Needed: the housing that joins a small motor and a reducer into one cartridge at a robot's wrist, 400 a year. Distances x are from the wrist centre, forward along the tool axis.

- Wrist body: bore Ø64 from x = 6, front face at x = 52, eight M4 threads on an 82 circle.
- Reducer: Ø93, from x = 58 to 79; its M4 × 30 screws run on into those threads.
- Motor stator: Ø58, x = 18 to 48, bonded. Rear shaft bearing: Ø19 × 5, starting at x = 8. Front bearing shield: Ø64 × 3, against the reducer.
- Brake: Ø42, on the rear at x = 8, three M3 on a 33 circle. Beside it, an M4 earth screw and a way in for 4 mm and 1.5 mm leads.
- Output seal: 80 × 95 × 8, ending at x = 92.

The forearm's cheek passes 51 mm from the tool axis. Peak torque is 73 N m. Dust and splashes.

Stator, bearing, shield, reducer and seal must share one axis, so I turn the housing from 6061-T6 and bore their seats in line. Aluminium also carries the motor's heat to the wrist.

The rear is a 64 mm spigot that centres in the wrist body, with 3 mm of wall round the stator. The front is 100 mm across. That leaves 1 mm to the cheek and still gives 3.5 mm of wall round the reducer and 2.5 mm at the seal.

Between them is a 6 mm web with eight clearance holes. The reducer's own screws clamp it against the wrist body, so the tool's load goes through the web in compression and not through the thin walls. At 73 N m each screw sees about 220 N sideways.

The rear wall holds the bearing in a light press fit. It is tapped for brake and earth lug, and an 8 mm hole lets the leads into the motor.

The part in FreeCAD (millimetres):

```python
"""J6 housing. The origin is the wrist centre, and z here is the brief's x, forward along the tool axis."""

import math
import FreeCAD as App
import Part
from FreeCAD import Vector


def polar(radius, angle):
    return radius * math.cos(math.radians(angle)), radius * math.sin(math.radians(angle))


def ring(circle, count, start=0):
    return tuple(polar(circle / 2, start + 360 * k / count) for k in range(count))


def stepped(z, *steps):
    """The (diameter, z) line of a stepped round that starts at z; each step is (diameter, z of its end)."""
    line = []
    for d, end in steps:
        line += [(d, z), (d, end)]
        z = end
    return line


PITCH = {3: 0.5, 4: 0.7}
TAP_DRILL = {3: 2.5, 4: 3.3}
CLEARANCE = {4: 4.5}
DRILL_POINT = 140
LEAD_IN = 0.5
SMALL_BEARING_GRIP = 0.01
PILOT_PLAY = 0.04  # comes off each spigot

LOCK_WASHER, LUG = (8, 4.3, 0.5), 1
BODY_FRONT = 52
BODY_BACK = 8
OUTSIDE = stepped(BODY_BACK, (64 - PILOT_PLAY, BODY_FRONT), (100, 92))
INSIDE = stepped(BODY_BACK, (19 - SMALL_BEARING_GRIP, 13), (17, 14.2), (50, 18), (58.04, 55), (64.04, 58), (93, 84), (95, 92))
J6_LEAD_HOLE = ((-24.5, 0), 8)
LEAD_HOLE_DEPTH = 11

J6_HOUSING_BOLTS = ring(82, 8, 22.5)
HOUSING_BOLT_SIZE, HOUSING_BOLT_GRIP = 4, 6
BRAKE_BOLTS = ring(33, 3, -90)
BRAKE_BOLT_SIZE = 3
BRAKE_WALL = 6.2  # the wall that the thread runs right through
J6_EARTH_BOLT = ((8, 26.3),)
EARTH_BOLT_SIZE, EARTH_BOLT_GRIP, EARTH_BOLT_LENGTH = 4, LUG + LOCK_WASHER[2], 6


def spun(points):
    """A body of revolution about the z axis; the points lie on the XZ plane."""
    section = Part.Face(Part.makePolygon(points + points[:1]))
    return section.revolve(Vector(0, 0, 0), Vector(0, 0, 1), 360)


def section_of(outside, inside, chamfer=LEAD_IN):
    """A turned piece's half section, with a chamfer at each outer corner that has room for one."""
    points = [Vector(d / 2, 0, z) for d, z in outside + inside[::-1]]
    corners = []
    for k, p in enumerate(points):
        a, b = p - points[k - 1], points[(k + 1) % len(points)] - p
        room = min(a.Length, b.Length) > 2.5 * chamfer
        if room and a.x * b.z - a.z * b.x > 0:
            corners += [p - a * (chamfer / a.Length), p + b * (chamfer / b.Length)]
        else:
            corners.append(p)
    return corners


def point_of(d, angle=DRILL_POINT):
    return d / 2 / math.tan(math.radians(angle / 2))


def tap(spots, size, thread):
    """Tapped holes that go up from the back face."""
    core = TAP_DRILL[size]
    drilled = thread + 2 * PITCH[size]
    line = [(0, -0.5), *stepped(-0.5, (size, thread), (core, drilled)), (0, drilled + point_of(core))]
    tool = spun([Vector(d / 2, 0, z) for d, z in line])
    return [tool.translated(Vector(x, y, BODY_BACK)) for x, y in spots]


def clear(spots, size, grip):
    """Clearance holes."""
    return [Part.makeCylinder(CLEARANCE[size] / 2, grip + 1, Vector(x, y, BODY_FRONT - 0.5)) for x, y in spots]


housing = spun(section_of(OUTSIDE, INSIDE))

holes = clear(J6_HOUSING_BOLTS, HOUSING_BOLT_SIZE, HOUSING_BOLT_GRIP)
holes += tap(BRAKE_BOLTS, BRAKE_BOLT_SIZE, BRAKE_WALL + 2 * PITCH[BRAKE_BOLT_SIZE])
holes += tap(J6_EARTH_BOLT, EARTH_BOLT_SIZE,
             math.ceil(EARTH_BOLT_LENGTH - EARTH_BOLT_GRIP + 1.5 * PITCH[EARTH_BOLT_SIZE]))
holes.append(Part.makeCylinder(J6_LEAD_HOLE[1] / 2, LEAD_HOLE_DEPTH + 0.5, Vector(*J6_LEAD_HOLE[0], BODY_BACK - 0.5)))

result = housing.cut(holes).removeSplitter()
Part.show(result)
```
